- Double-acting piston of a slit valve's air cylinder.
- Bore: round-ended, 42 mm across, end centres 18 mm apart. The flat stops at its two ends are 60 mm apart; the stroke is 42 mm. For the first 3.7 mm behind the front stop the bore is wider, up to 44 mm, to let the seal in; with the piston home, the seal must lie behind that.
- Shaft: on the centre line, with a 9.8 mm journal held between two 12 mm shoulders 13.1 mm apart. The front shoulder lies 2 mm behind the front stop when the piston rests on it.
- The shaft must turn in the piston for setting, and small errors of line must not jam it. A 7.5 × 1.5 O-ring on the journal seals the two.
- At the rear end, air enters 2.5 mm from the stop, 13 mm off the mid-plane, and must spread at once.
- 4.5 to 6 bar; up to 1,290 N. 5 to 60 °C.

Sixty millimetres between stops less 42 mm of stroke leaves a piston 18 mm long. It is milled from 6061, which suits the oblong outline, and hard anodised.

A channel 30 mm wide crosses each face, 2 mm deep in front and 3 mm at the rear. Air spreads through it even when the piston is home, and the two ribs left beside it take the stop. The hub between the channels is 13 mm long, with a 10 mm hole, so the shaft has 0.1 mm of play endways and all round. It can turn and find its own line.

The seal groove is 36.8 mm across: a 3 mm cord in 2.6 mm is squeezed 13%. A second groove holds 1.5 mm PTFE tape, which stands 0.25 mm beyond the 41.4 mm lands, so tape touches the bore before metal does.

The model, in build123d:

```python
"""Piston."""

from build123d import *

CHAMFER = 0.5
BODY_W = 180
BODY_T = 50
OBLONG = 18
PISTON_L, LAND_D, CHANNEL_W, FRONT_CHANNEL, REAR_CHANNEL, HUB_D = 18, 41.4, 30, 2, 3, 10
PISTON_GROOVE_D, PISTON_GROOVE_X, PISTON_GROOVE_W = 36.8, 4, 4.15
BAND_D = 38.9
BAND_X = 9.7


def oblong(d, x, length, taper=0, mode=Mode.ADD):
    with BuildSketch(Plane.YZ.offset(x), mode=Mode.PRIVATE) as section:
        SlotCenterToCenter(OBLONG, d)
    extrude(section.sketch, length, taper=taper, mode=mode)


def oblong_groove(d, x, width):
    with BuildSketch(Plane.YZ.offset(x), mode=Mode.PRIVATE) as section:
        SlotCenterToCenter(OBLONG, BODY_T)
        SlotCenterToCenter(OBLONG, d, mode=Mode.SUBTRACT)
    extrude(section.sketch, width, mode=Mode.SUBTRACT)


with BuildPart() as piston:
    oblong(LAND_D, 0, PISTON_L)
    oblong_groove(PISTON_GROOVE_D, PISTON_GROOVE_X, PISTON_GROOVE_W)
    oblong_groove(BAND_D, BAND_X, PISTON_GROOVE_W)
    for x, depth in ((0, FRONT_CHANNEL), (PISTON_L, REAR_CHANNEL)):
        with Locations((x, 0)):
            Box(2 * depth, BODY_W, CHANNEL_W, mode=Mode.SUBTRACT)  # air passes between the two stop ribs
    with Locations(Plane.YZ.offset(PISTON_L - REAR_CHANNEL)):
        CounterSinkHole(HUB_D / 2, (HUB_D + CHAMFER) / 2, PISTON_L, 90)

result = piston.part
```
